This plate carries a lift screw and its gearmotor at the top of a pallet truck's head. Datum: the screw's axis, with forward toward the front.

- The screw's bearing housing has a 57 mm body below a 90 mm flange. It comes in from the rear and must be able to shift 1 mm each way before it is fixed.
- Load: 10.4 kN downward on the flange.
- The gearmotor hangs 125 mm forward: 50 mm pilot, four M5 threads on a 70 mm circle. Its belt must be tightened by moving it.
- A 12 mm upright wall, from 1 mm forward to 11 mm behind the axis, supports the plate from 34 mm outward on each side, in a notch 109 mm wide.
- The wall's rear face carries the lift's two upright rails, to which the screw must run parallel. Their carriages pass the plate 56 mm out from the axis on each side.
- A front post stands 164 mm forward.
- Batteries leave 104 mm of width round the motor.
- Quantity: 200 a year.

The housing's flange sits almost exactly over the supporting wall, so the 10.4 kN passes through the plate instead of bending it. A 10 mm S235 plate, laser-cut and welded in, is enough.

A 60 mm slot, open to the rear, takes the 57 mm body with 1.5 mm to spare each side. The flange's seat is milled 2 mm deep after welding, so the screw hangs square whatever the weld has done. Four M6 threads hold the flange.

For the belt, the pilot hole and the four screw holes are slots with 3 mm of travel. The plate is 108 mm wide at the wall and narrows to 76 mm at the motor, 14 mm clear of each battery. A 48 mm tongue reaches the front post, which props that end.

The model, in build123d:

```python
"""Lift plate. y runs rearward from the head's front face, so the screw's axis stands at y = 210 and the motor's at y = 85; z = 0 is the plate's underside."""

import math
from build123d import *

BASE_T = 8
FRONT_POST_Y, FRONT_POST_W = 38, 60
SCREW_Y = 210
HOUSING_PCD = 78
HOUSING_ANGLES = (22, 158, 202, 338)
HOUSING_SLOT = 60
LIFT_PLATE_Z, LIFT_PLATE_T, LIFT_PLATE_HALF, LIFT_PLATE_NOSE, LIFT_PLATE_Y = 248, 10, 54, 38, (50, 130, 180, 252)
LIFT_PLATE_TOP = LIFT_PLATE_Z + LIFT_PLATE_T
HOUSING_Z, HOUSING_SEAT, HOUSING_SEAT_R = LIFT_PLATE_TOP - 2, 94, 8  # milled square to the rails after welding
TEETH = 40
BELT_PITCH = 5
BELT_TEETH = 90
BELT_CENTRES = (BELT_TEETH - TEETH) * BELT_PITCH / 2
LIFT_MOTOR_Y = SCREW_Y - BELT_CENTRES
LIFT_GEAR_PCD = 70
LIFT_GEAR_PILOT = 50
TENSION = 3
TENSION_SLOT = 6
CUT = Mode.SUBTRACT


def plus(*points):
    return tuple(map(sum, zip(*points)))


def polar(r, angle):
    return r * math.cos(math.radians(angle)), r * math.sin(math.radians(angle))


def both(half):
    """An outline's right half, with its mirror image before it."""
    return [(-x, y) for x, y in reversed(half)] + list(half)


def holes(d, places):
    """Circles of diameter d, for a sketch."""
    return Sketch([Pos(x, y) * Face(Wire.make_circle(d / 2)) for x, y in places])


with BuildPart() as plate:
    with BuildSketch() as outline:
        Polygon(*both(list(zip((LIFT_PLATE_NOSE, LIFT_PLATE_NOSE, LIFT_PLATE_HALF, LIFT_PLATE_HALF), LIFT_PLATE_Y))), align=None)
        fillet(outline.vertices(), 6)
        with Locations((0, FRONT_POST_Y + BASE_T)):  # its tongue meets the front post
            Rectangle(FRONT_POST_W - 12, 10, align=(Align.CENTER, Align.MIN))
        with Locations((0, SCREW_Y + 25)):  # open to the rear, for the screw's housing
            SlotCenterToCenter(50, HOUSING_SLOT, rotation=90, mode=CUT)
        add(holes(6, [plus((0, SCREW_Y), polar(HOUSING_PCD / 2, a)) for a in HOUSING_ANGLES]), mode=CUT)
        with Locations((0, LIFT_MOTOR_Y)):  # slots, for tightening the belt
            SlotCenterToCenter(TENSION, LIFT_GEAR_PILOT + 0.5, rotation=90, mode=CUT)
            with PolarLocations(LIFT_GEAR_PCD / 2, 4, 45, rotate=False):
                SlotCenterToCenter(TENSION, TENSION_SLOT, rotation=90, mode=CUT)
    extrude(amount=LIFT_PLATE_T)
    with BuildSketch(Plane.XY.offset(LIFT_PLATE_T)):  # the housing's seat
        with Locations((0, SCREW_Y - HOUSING_SEAT / 2)):
            RectangleRounded(HOUSING_SEAT, 2 * HOUSING_SEAT, HOUSING_SEAT_R, align=(Align.CENTER, Align.MIN))
    extrude(amount=HOUSING_Z - LIFT_PLATE_TOP, mode=CUT)

result = plate.part
```
